A loudspeaker has to be fixed behind a grille in a robot's 2 mm steel side wall without any screw showing outside. The grille's holes fill a circle of 106.5 mm, and the speaker's cone opening is 100 mm across. Its frame is 114 mm square and 5 mm thick, with four holes for M4 on a 92 mm square, and it weighs 280 g. Measured from the grille's centre, the shell's top rim begins 65 mm above. The wall is welded and powder coated, and the robot shakes on floor joints. One per robot makes 200 a year.

The wall is too thin to hold an M4 thread, and screws through it would show. A thicker steel plate welded to its inner face gives the threads.

The plate is 6 mm thick. An M4x10 screw through the speaker's 5 mm frame enters it by 5 mm, enough thread for 280 g, and stops 1 mm short of the wall, so it can't dent the visible face. The same 6 mm keeps the speaker's cone off the grille.

A 108 mm hole clears both the grille's holes and the cone. The outside is 120 mm square with 10 mm corners, so the narrowest part of the frame is 6 mm wide and the top edge stays 5 mm under the rim. It is laser cut from S235. The threads are tapped right through before welding. Afterwards the wall closes the holes, and the tap's lead of 1.4 to 2.1 mm would leave at most 4.6 mm of full thread for a screw that enters by 5 mm. Spare M4 screws, set short of the wall, keep spatter out during welding, and silicone plugs then keep out the powder.

The part in CadQuery (millimetres):

```python
"""Speaker ring."""

import cadquery as cq

GRILLE_RINGS = 8
GRILLE_PITCH = 6.5
SPEAKER_SCREWS = (92, 92)
SPEAKER_RING_T = 6


def make_speaker_ring():
    return (
        cq.Workplane("XY")
        .rect(SPEAKER_SCREWS[0] + 28, SPEAKER_SCREWS[1] + 28)
        .extrude(SPEAKER_RING_T)
        .edges("|Z")
        .fillet(10)
        .faces(">Z")
        .workplane(origin=(0, 0, SPEAKER_RING_T))
        .hole(2 * (GRILLE_RINGS * GRILLE_PITCH + 2))
        .rarray(SPEAKER_SCREWS[0], SPEAKER_SCREWS[1], 2, 2)
        .hole(4)
    )


result = make_speaker_ring()
```
